- Sets the gap between an optical read head and its scale tape, under a moving slide. The fitter must be able to change it from the slide's edge without taking the head off.
- Datum: middle of the head's top face; x along the slide, y toward the motor.
- The head is 36 mm (x) by 14 mm (y). Two M3 screws at x ±12 come down through the slide into it. Its 3 mm lead leaves upward at x 0, y −2.
- Nominal distance from slide to head: 1 mm.
- The slide's open edge is at y −121. On the way there, a rail lies 13 mm below the slide, and two guide blocks with their grease nipples leave 135 mm between them along x.
- Dry hall, some grease; 12 m/s² with a 12 g head.
- 150 a year.

The thickness is the function, so the shim is 1 mm stainless sheet. It needs no coating that would change the gap, and it can be lapped thinner. Laser cutting and one fold make it without tooling.

The seat copies the head's 36 × 14 mm face. Its three slots, 3.4 mm for the screws and 6 mm for the lead, all open toward the motor. With the screws slack, the shim slides out the other way while the head stays hanging on them. The lead's slot runs to y −5: its round end is centred on the lead and clears it by 1.5 mm. Centred on the screws' line like the other two, it would end at y −3, and the lead reaches y −3.5, so the steel edge would press 0.5 mm into it.

A 16 mm wide tab passes between the guide blocks and ends 118 mm from the head's middle, 3 mm inside the slide's edge. There it turns down into a lip that reaches 8 mm below the slide, so that fingers or pliers can grip it. The screws hold the head, so the tab carries only its own 15 g: 0.015 × 12 = 0.18 N sideways, and a sag of about 0.1 mm under its weight. It needs no stiffening.

The model, in CadQuery:

```python
"""Long head shim. Its z = 0 is the slide's underside, 1 mm above the head's top face."""

import cadquery as cq

CLEARANCE = {3: 3.4, 4: 4.5, 5: 5.5, 6: 6.6, 8: 9.0}
HEAD_L = 36
HEAD_W = 14
HEAD_HOLES = 24
HEAD_SHIM = 1  # is changed or lapped to set the read head's gap
SHIM_TAB = 16
SHIM_LIP = 8
LONG_SHIM_REACH = 118
SIGNAL_D = 3
LEAD_OFF = -2  # the lead from the line of the head's screws


def window(x, y, width):
    """A round-ended slot from (x, y) out through the shim's +y edge."""
    return (
        cq.Workplane("XY")
        .center(x, y + HEAD_W / 2)
        .slot2D(HEAD_W + width, width, 90)
        .extrude(-HEAD_SHIM)
    )


reach = LONG_SHIM_REACH
bend = 2 * HEAD_SHIM  # outside radius; the inside radius is one thickness

plate = cq.Workplane("XY").box(HEAD_L, HEAD_W, HEAD_SHIM).translate((0, 0, -HEAD_SHIM / 2))

tab = (
    cq.Workplane("YZ")
    .moveTo(0, 0)
    .lineTo(bend - reach, 0)
    .tangentArcPoint((-reach, -bend), relative=False)
    .lineTo(-reach, -SHIM_LIP)
    .lineTo(HEAD_SHIM - reach, -SHIM_LIP)
    .lineTo(HEAD_SHIM - reach, -bend)
    .tangentArcPoint((bend - reach, -HEAD_SHIM), relative=False)
    .lineTo(0, -HEAD_SHIM)
    .close()
    .extrude(SHIM_TAB / 2, both=True)
)

shim = plate.union(tab).cut(window(0, LEAD_OFF, 2 * SIGNAL_D))
for x in (-HEAD_HOLES / 2, HEAD_HOLES / 2):
    shim = shim.cut(window(x, 0, CLEARANCE[3]))

result = shim
```
